A flail head needs an inner wall behind the rotor that closes off a hollow box along the head's rear. The box stiffens the head and takes the ends of the lift arms.

All positions are from the rotor's axis. The wall's foot meets the rear skin's inner face 206 mm behind and 127 mm below. Its top meets the roof's inner face, which passes a point 249 mm behind and 90 mm above and rises 16 degrees forward. The side plates are 1020.9 mm apart inside. Flail tips run at a radius of 131 mm; stay 10 mm off them. In the box, behind the wall, turns a belt pulley, 105.5 mm across its belts, with its axis 200 mm behind and 60 mm above.

Two arms, 9.5 mm thick, end on the wall's back, centred 242 mm left and 362 mm right of the head's middle. Their ends will be cut to its angle. They come in through openings in the skin and are welded to that too. Each brings up to 4 kN. Stones hit the front at 40 m/s, and water gets into the box. We build 300 heads a year.

With the foot fixed, the lean is the real choice. Upright, the wall makes a narrow box; leaning forward makes the box deeper at the top but brings the wall nearer the flails. At 21 degrees from upright its front face passes 12.6 mm from the tips, which keeps the 10 mm asked for and gives nearly all the depth there is. Its back clears the belts by 8.8 mm; an upright wall would run through their pulley.

That sets the size: 1020.9 mm long and 275.6 mm high, which is 1.5 mm less than the gap to the roof, so that it slides in for welding. It is flat DC01 sheet, 3.04 mm thick, laser cut. Welded along its edges it works as one side of a box, so the arms' forces go into the skin as well.

Three half-round notches of 10 mm radius in the lower edge, in the middle and 400 mm to each side, drain the box. It narrows to a groove at the foot, where 10 mm holes 22 mm above the foot would leave water 16 mm deep, up to their lower edges. The notches are kept free of weld. The sheet is powder coated with the whole head, after welding.

The model, in build123d:

```python
"""Baffle, drawn flat: x runs to the right from the head's middle, y up the wall from its foot; the back is at z = 0 and the front at z = -SHEET.

SKIN holds the skin's outer corners, forward and up from a point on the ground 1262 mm behind and 230 mm below the rotor's axis.
"""

import math
from build123d import *

SHEET = 3.04
STOUT = 9.53
HEAD_W = 1040
HEAD_IN = HEAD_W - 2 * STOUT
SKIN = [(1053, 102), (1012, 323, 40), (1334, 416, 60), (1418, 300), (1455, 195)]
BAFFLE_LEAN = 21


def polar(length, degrees, start=(0, 0)):
    return (start[0] + length * math.cos(math.radians(degrees)), start[1] + length * math.sin(math.radians(degrees)))


def heading(a, b):
    return math.degrees(math.atan2(b[1] - a[1], b[0] - a[0]))


def shifted(start, degrees, along, across):
    """The point so far along a direction, and so far to its left."""
    return polar(across, degrees + 90, polar(along, degrees, start))


def less(a, b):
    return (a[0] - b[0], a[1] - b[1])


def holes(diameter, places):
    with Locations(*places):
        Circle(diameter / 2, mode=Mode.SUBTRACT)


def inside_skin(k, start, degrees):
    """Where a line from start meets the inner face of the skin's facet k."""
    way = heading(SKIN[k], SKIN[k + 1])
    on_facet = shifted(SKIN[k], way, 0, -SHEET)
    gap = shifted((0, 0), -way, *less(on_facet, start))[1]
    return polar(gap / math.sin(math.radians(degrees - way)), degrees, start)


BAFFLE_WAY = 90 - BAFFLE_LEAN
BAFFLE_FOOT = shifted(SKIN[0], heading(*SKIN[:2]), 0, -SHEET)
BAFFLE_H = math.dist(BAFFLE_FOOT, inside_skin(1, BAFFLE_FOOT, BAFFLE_WAY))

with BuildPart() as baffle:
    with BuildSketch():
        Rectangle(HEAD_IN, BAFFLE_H - 1.5, align=(Align.CENTER, Align.MIN))
        holes(20, [(x, 0) for x in (-400, 0, 400)])  # half-round drains in the lower edge, kept free of weld
    extrude(amount=-SHEET)

result = baffle.part
```
